One hull of a twin-hull rover swings ±22.5° on a cross tube, ±45° against the other hull, and this part must hold its two sealed ball bearings, 60 × 78 × 10 mm, in line although the welded hull around them is not true. From its gap end, the bearings lie at 0 to 10 and 153 to 163; a 15 mm plate with an 84 mm bore grips the part at 0 to 15, the hull's wall with an 89 mm hole follows at once, a web leaves an 87 mm notch at 145 to 147, and a collar of 84.2 mm bore holds the far end from 147 to 153. The bearings must pass 125 Nm standing and three times that over bumps; four are needed a year, and the part goes in from the gap.

Both bearing seats belong in one piece, since two separately mounted seats would follow the hull's distortion. I turn it from 6061-T6 tube, 163 mm long. The second seat is bored in soft jaws cut to the first end's diameter, which keeps the two in line.

The load on a bearing is 125 / 0.153 = 820 N, or 2.5 kN over bumps, so the wall can be thin: 3 mm round the seats and 2.5 at the waist. The seats are 77.98 mm, a light press on the outer rings, and each is 10 mm deep against a shoulder that the 75 mm bore leaves.

Outside, 83.94 mm fits the plate and the collar. Between them I relieve the diameter to 80, with ramps, to save weight. An 88 mm shoulder, 4 mm wide, stops against the back of the plate and still passes the wall's hole.

The model, in OpenSCAD:

```openscad
// Pivot housing. Holds both bearings of a body in line, whatever welding has done to the tub.
//
// z runs along the axis from the middle of the gap between the hulls; the part's gap end is at z = 27.

$fn = 192;

GAP = 84;
INNER_X = GAP / 2;
PIVOT_BEARING_D = 78;                                  // bearing 61812
PIVOT_BEARING_W = 10;
PIVOT_PLATE_T = 15;
PIVOT_X = [INNER_X - PIVOT_PLATE_T, 190];              // ends of a housing
PIVOT_D = 84;
PIVOT_BORE = 75;
PIVOT_WAIST = 80;
PIVOT_SHOULDER = [88, 4];                              // diameter, width
WEB_X = 174;
LEAD = 0.5;

function xy(p) = [p[0], p[1]];
function toward(p, q, d) = p + (q - p) * d / norm(q - p);

// [r, z] or [r, z, chamfer] along a turned profile, from one end face to the other;
// a positive chamfer on an end face cuts an outside edge, a negative one a bore's edge.
function chamfered(points) = [
    for (k = [0 : len(points) - 1])
        each len(points[k]) == 2 ? [points[k]] :
            let (
                p = xy(points[k]),
                c = points[k][2],
                face = [p[0] - c, p[1]],
                before = k > 0 ? xy(points[k - 1]) : face,
                after = k < len(points) - 1 ? xy(points[k + 1]) : face
            )
            [toward(p, before, abs(c)), toward(p, after, abs(c))]
];

// The section that a turned piece is revolved from.
module half_section(outside, inside) {
    polygon(concat(outside, [for (k = [len(inside) - 1 : -1 : 0]) inside[k]]));
}

N7 = 0.01;
RAMP = 5;

// A recess with a ramp at each end.
function waist(r, waist_r, z0, z1) =
    [[r, z0], [waist_r, z0 + RAMP], [waist_r, z1 - RAMP], [r, z1]];

PIVOT_R = PIVOT_D / 2 - 0.03;
PIVOT_SEAT_R = PIVOT_BEARING_D / 2 - N7;
PIVOT_RELIEF = waist(PIVOT_R, PIVOT_WAIST / 2, INNER_X + PIVOT_SHOULDER[1] + 3, WEB_X - 4);
PIVOT_OUTSIDE = chamfered([
    [PIVOT_R, PIVOT_X[0], LEAD],
    [PIVOT_R, INNER_X],
    [PIVOT_SHOULDER[0] / 2, INNER_X, 0.3],
    [PIVOT_SHOULDER[0] / 2, INNER_X + PIVOT_SHOULDER[1], LEAD],
    [PIVOT_R, INNER_X + PIVOT_SHOULDER[1]],
    each PIVOT_RELIEF,
    [PIVOT_R, PIVOT_X[1], 1]
]);
PIVOT_SEAT_Z = [PIVOT_X[0] + PIVOT_BEARING_W, PIVOT_X[1] - PIVOT_BEARING_W];
PIVOT_INSIDE = chamfered([
    [PIVOT_SEAT_R, PIVOT_X[0], -LEAD],
    [PIVOT_SEAT_R, PIVOT_SEAT_Z[0]],
    [PIVOT_BORE / 2, PIVOT_SEAT_Z[0]],
    [PIVOT_BORE / 2, PIVOT_SEAT_Z[1]],
    [PIVOT_SEAT_R, PIVOT_SEAT_Z[1]],
    [PIVOT_SEAT_R, PIVOT_X[1], -LEAD]
]);

module barrel() {
    rotate_extrude() half_section(PIVOT_OUTSIDE, PIVOT_INSIDE);
}

barrel();
```
